This ring seals the joint between a vacuum bin's dust tube and the collar pushed into its end, against 25 kPa of suction, fine dust and rinsing water. Heights run from the collar's outer face: the collar offers a seat 103.6 mm across from 12.5 to 17.5 mm, with a shoulder 108.3 mm across below it and a lip 105.4 mm across above, and the tube's bore there is 108.8 mm. The collar goes in with its lip end first and is then held still by screws. The yearly need is 100,000.

The joint doesn't move, so a squeezed bead is enough. I make the ring in silicone, which stretches over the collar's lip and keeps its spring when wet.

The bead is 110 mm across, so the bore squeezes it by 0.6 mm a side. That is 19 per cent of its 3.2 mm depth. It stands at the end next to the collar's shoulder, which backs it up as the collar is pushed in. On the leading side it falls away at 45 degrees to a thin band 106 mm across. The slope leads the bead into the bore without rolling it, and the space above the band takes the displaced rubber.

The ring is compression moulded with the parting at its flat end face, so no flash line crosses the crest.

CAD program (FreeCAD, mm):

```python
"""Collar seal."""

from math import radians, tan

import FreeCAD as App
import Part
from FreeCAD import Vector

DRAFT = 0.5
WALL = 2
RIB = 1.5
BIN_R = 56.5
BODY_Z = (2.5, 192.4)
BORE_R = BIN_R - WALL
BAND_R, BAND_Z, SQUEEZE = (51.8, 53), (12.5, 17.5), 0.6  # groove and sealing bead


def bore_at(z):
    return BORE_R - (z - BODY_Z[0]) * tan(radians(DRAFT))


(groove, band), (step, lip) = BAND_R, BAND_Z
bead = bore_at(step) + SQUEEZE
profile = Part.makePolygon([
    Vector(x, 0, z)
    for x, z in [
        (groove, step), (bead, step), (bead, step + RIB),
        (band, step + 3.5), (band, lip), (groove, lip),
        (groove, step),
    ]
])
seal = Part.Face(profile).revolve(Vector(0, 0, 0), Vector(0, 0, 1), 360)
crest = [
    e for e in seal.Edges
    if all(abs(v.Z - (step + RIB)) < 1e-6 for v in e.Vertexes)
]
seal = seal.makeFillet(1, crest)

result = seal
Part.show(result)
```
